- The last length of a soft air drive on a finger's back. It bends, closes the air space, and passes push and pull to an anchor at the fingertip.
- Datum: the middle of its bending zone, x toward the fingertip.
- Behind, the drive runs on through a support centred at x = −7.5 mm, 8 mm long, with a 9.2 mm round seat.
- Ahead stands the anchor's wall, from x = 6 to 7.4 mm, with a closed round hole of 7.2 mm. Behind it are 8 mm of depth and 5.1 mm of height above the axis.
- It bends by up to 34 degrees about a line 13.5 mm below the axis.
- Pressure 100 kPa, 150 at relief; suction 60 kPa.
- It must come out again for repair, without tools on the anchor.
- 100,000 a year.

The anchor's hole is closed all round, so this end has to squeeze through it and spring open. That is possible because the piece is soft: TPU of Shore 80 A, blown in one with the rest of the drive. The end is closed in the mould, with no plug to leak.

The four folds are 15 mm across at 1.8 mm pitch, with 0.38 mm walls. They are blown open, then closed and heat-set.

Past them a 9 mm shoulder bears on the wall's face and takes the push. A 7 mm waist lies in the hole. Behind the wall a 9.8 mm button overlaps the hole by 1.3 mm all round and takes the pull. At 60 kPa that is at most 0.06 × 115 mm² = 7 N, plus up to 4 N from the stretched folds at the fist. I expect the button to hold about 15 N, to be tested.

A cone and a shallow dome lead the button in. They end at x = 12 mm, well inside the anchor.

CAD program (build123d, mm):

```python
"""Bellows tip."""

import math
from build123d import *

PITCH = 15  # from one support to the next
FOLDS, FOLD_PITCH, CREST_D = 4, 1.8, 15  # in a chamber
TROUGH_D, CREST_R, TROUGH_R, FLANK_DRAFT, SKIN = 9.2, 0.52, 0.33, 1.5, 0.38
CLOSED = (FOLD_PITCH, CREST_D, CREST_R, FLANK_DRAFT)
LAND_D, LAND_WALL, FLARE = 9, 0.5, 0.3  # the plain length inside a support is stretched less than the folds
LENGTH_FROM = 3.7
WAIST_D = 7  # in the anchor's wall
BUTTON_D, BUTTON_LONG, BUTTON_CONE, BUTTON_DOME, BUTTON_R, BUTTON_DRAFT = 9.8, 1.8, 2, 0.8, 0.6, 8  # it squeezes through the anchor's hole and bears behind its wall
WALL = 1.4
LEAD_IN = 0.4
HOOD_BACK = 6


def outline(corners):
    with BuildSketch(mode=Mode.PRIVATE) as flat:
        Polygon(*[corner[:2] for corner in corners], align=None)
        for x, y, radius in corners:
            if radius:
                fillet(flat.vertices().sort_by_distance((x, y, 0))[0], radius)
    face = flat.face()
    return face if face.normal_at().Z > 0 else -face


def turned(points):
    """A solid of revolution about X, from its line (x, radius); a third figure rounds that corner."""
    with BuildPart(mode=Mode.PRIVATE) as solid:
        revolve(outline([(*corner, 0)[:3] for corner in dict.fromkeys([(points[0][0], 0), *points, (points[-1][0], 0)])]), Axis.X)
    return solid.solid()


def fold_line(fold, inset=0):
    """Four folds from trough to trough; with inset, their inside, which no tool shapes and which is drawn with square crests and bevelled troughs"""
    pitch, crest_d, crest_r, draft = fold
    crest, trough, spread = crest_r - inset, TROUGH_R + inset, math.tan(math.radians(45 - draft / 2))
    corner, low, bevel = pitch / 2 - trough * spread, TROUGH_D / 2 - inset, 0.6 * trough * spread
    foot = [(corner + bevel, low), (corner - bevel * math.sin(math.radians(draft)), low + bevel * math.cos(math.radians(draft)))] if inset else [(corner, low, 0.9 * trough)]
    flank = foot + [(crest * spread, crest_d / 2 - inset, 0 if inset else 0.9 * crest)]
    both = [(-dx, *rest) for dx, *rest in flank] + flank[::-1]
    line = [((k - (FOLDS - 1) / 2) * pitch + dx, *rest) for k in range(FOLDS) for dx, *rest in both]
    return line[1:-1] if inset else [line[0][:2], *line[1:-1], line[-1][:2]]


def chamber_line(fold, inside=False):
    """One chamber, from the land before it to the land after it."""
    folds, land = fold_line(fold, SKIN * inside), LAND_D / 2 - LAND_WALL * inside
    foot = folds[-1][0] + FLARE + SKIN * inside
    return [(-foot, land), *folds, (foot, land)]


def growth(fold):
    """How much longer a chamber is with such folds than closed."""
    return FOLDS * (fold[0] - FOLD_PITCH)


def shifted(line, by):
    return [(x + by, *rest) for x, *rest in line]


def waist_line(face, bead_d, inside):
    """Outward from a chamber: a shoulder on an anchor's face, the waist in its hole, and the bead behind its wall."""
    land, waist, bead = (d / 2 - LAND_WALL * inside for d in (LAND_D, WAIST_D, bead_d))
    behind, slope = face + WALL, math.tan(math.radians(BUTTON_DRAFT))
    if inside:
        return [(face - LAND_WALL, land), (face - SKIN / 2, waist), (behind + SKIN / 2, waist), (behind + LAND_WALL, bead), (behind + BUTTON_LONG - LAND_WALL / 3, bead)]
    return [(face - (land - waist) * slope, land, BUTTON_R), (face, waist), (behind, waist), (behind + (bead - waist) * slope, bead, BUTTON_R), (behind + BUTTON_LONG, bead, BUTTON_R)]


def tail_line(inside=False):
    """From the land past the last chamber to the closed end of the button."""
    cone, wall = HOOD_BACK + WALL + BUTTON_LONG + BUTTON_CONE, LAND_WALL * inside
    return waist_line(HOOD_BACK, BUTTON_D, inside) + [(cone - 0.8 * wall, WAIST_D / 2 - LEAD_IN - wall / 2, 3 - wall), (cone + BUTTON_DOME - wall, 0)]


def land_end(x):
    return lambda inside: [(x + math.copysign(inside, x), LAND_D / 2 - LAND_WALL * inside)]


fold = CLOSED
before = land_end(LENGTH_FROM - PITCH)
after = tail_line
fold = fold

line = lambda inside: shifted(before(inside), -growth(fold) / 2) + chamber_line(fold, inside) + shifted(after(inside), growth(fold) / 2)
with BuildPart() as length:
    add(turned(line(False)))
    add(turned(line(True)), mode=Mode.SUBTRACT)

result = length.part
```
